The mock endoscope of a surgery trainer slides and turns by hand. Design the tube that joins its camera head to its tail.
- It runs in two plain bushes for a 9.525 mm shaft, with 9.575 mm bores, whose outer faces are 43 mm apart.
- Travel is 150 mm, from the head touching the front bush to a flange at the tail touching the rear one.
- The head is 148 mm long and has a socket 30 mm deep.
- The tail's flange belongs to a slip-ring capsule, 6.25 mm across and 18 mm long, which is bonded inside the tube.
- Two leads of 1.4 mm run from the capsule to the head.
- A hand may push the head's far end sideways with 50 N, fully drawn out.
- The surface must slide for years on dry plastic bushes.
- 150 a year.

Stock tube does this with two cuts, a reamed tail end and, where it comes over size, a ground outside. The length follows from the neighbours: 150 mm of travel, 43 mm between the bushes' outer faces and 30 mm in the socket make 223 mm.

The bushes set the outside at 9.525 mm. A 1.6 mm wall leaves a bore of 6.325 mm, which passes both leads. For the capsule that bore alone would be too tight: it would leave 0.075 mm, and a wall just 0.05 mm thicker, which stock tube may well have, closes it to 6.225 mm. The tail end is therefore reamed to 6.4 mm, 20 mm deep, which lets the capsule in with at least 0.1 mm for glue.

The worst load comes when the tube is drawn out. The head's far end is then 150 + 148 = 298 mm beyond the front bush, and 50 N bends the tube with 14,900 N mm. Over its section modulus of 68 mm³ that gives 218 MPa. In 7075-T6 this is less than half of yield, so a rough user will not leave it bent.

Anodising gives the bushes a hard surface to run on. A layer of 0.025 mm adds as much to the diameter, which is half of the bushes' clearance, and stock tube can be a few hundredths over size. Any that measures over 9.525 mm is therefore ground down to that first. Head and capsule are bonded, so the tube has no holes or threads to weaken it.

CAD program (FreeCAD, mm):

```python
"""Scope tube."""

import FreeCAD as App
import Part
from FreeCAD import Vector

SCOPE_OUT = 15
SCOPE_STROKE = 150
SCOPE_D, SCOPE_WALL = 9.525, 1.6
TAIL_BORE = (6.4, 20)  # reamed for the slip ring's capsule: diameter, depth
TROCAR_Z = (-14, 108)
REAR_BUSH_Z = 65
CAMERA_SOCKET = 30
CAMERA_Z = TROCAR_Z[1] + SCOPE_OUT
TAIL_Z = REAR_BUSH_Z - SCOPE_STROKE + SCOPE_OUT

length = CAMERA_Z + CAMERA_SOCKET - TAIL_Z
tube = Part.makeCylinder(SCOPE_D / 2, length)
tube = tube.cut(Part.makeCylinder(SCOPE_D / 2 - SCOPE_WALL, length + 2, Vector(0, 0, -1)))
tube = tube.cut(Part.makeCylinder(TAIL_BORE[0] / 2, TAIL_BORE[1]))  # the tail is at z = 0

result = tube
Part.show(result)
```
